A walking robot is kept upright by a post that slides in a guide above its treadmill. Design that post.

Heights are from the hip axis:
- The robot's clamp has a 12 mm bore and grips the post from 24 to 48 mm.
- The highest rigid parts beside it end at 96 mm.
- The guide takes a 12 mm round post and needs 60 mm of it clear, below an M4 bolt that crosses it fore and aft. The bolt lies 10 mm under the post's top end.
- It must be possible to set the post 30 mm higher in its clamp without losing grip.
- At the clamp's top edge it bears 9 N m fore and aft and 6 N m sideways at once, reversing in each of 900,000 strides.
- Indoors, dry. One a year.

The two moments add up to √(9² + 6²) = 10.8 N m, at the clamp's top edge. The post is a solid 12 mm bar of 7075-T6, which has a section modulus of 169.6 mm³, so it sees 64 MPa reversed. 6061 has a long-life limit of about 97 MPa, and 7075-T6 has about 159.

Those limits are for smooth bars, though, and the highest stress lies at the clamp's edge, where the bar frets. There about half the limit is left: 80 MPa for 7075-T6, which is enough, and 49 for 6061, which is out. A 12 mm tube of 7075-T6 with a 1 mm wall has a section modulus of only 87.8 mm³ and would see 123 MPa. That exceeds the 80 by more than half, and the tube could crack at the clamp within its 900,000 strides. A 0.8 mm wall would bring the stress to 146 MPa. The bar weighs 63 g, 44 more than the tube with the 1 mm wall.

The bar is 200 mm long and stands from 16 mm below the hip axis to 184 above it. The bolt is then at 174 mm, 78 above the neighbouring parts. Below the clamp 40 mm are left, so the bar can go up by 30 and still fill the bore. It is sawn, faced and chamfered by 0.2 mm. One 4.5 mm hole is drilled through for the bolt, near the free end and far from the highest stress.

The part in FreeCAD (millimetres):

```python
"""Guide bar. Its lower end lies on z = 0, 16 mm below the hip axis, and x points aft."""

import FreeCAD as App
import Part
from FreeCAD import Vector

BAR_D, BAR_EDGE = 12, 0.2
GUIDE_BAR = 200  # solid, and of 7075: it takes the reaction of both hips, and the lean toward the swinging leg, and frets at the clamp's edge
GUIDE_EYE = 10  # from the top: an M4 bolt ends the bar's drop in the treadmill's guide, and takes its catch cord
CLEAR = {2: 2.4, 3: 3.4, 4: 4.5, 6: 6.6}
X = Vector(1, 0, 0)

guide_bar_hole = Part.makeCylinder(CLEAR[4] / 2, BAR_D + 2, Vector(-BAR_D / 2 - 1, 0, GUIDE_BAR - GUIDE_EYE), X)

guide = Part.makeCylinder(BAR_D / 2, GUIDE_BAR)
guide = guide.makeChamfer(BAR_EDGE, [e for e in guide.Edges if isinstance(e.Curve, Part.Circle)])
guide = guide.cut(guide_bar_hole)

result = guide
Part.show(result)
```
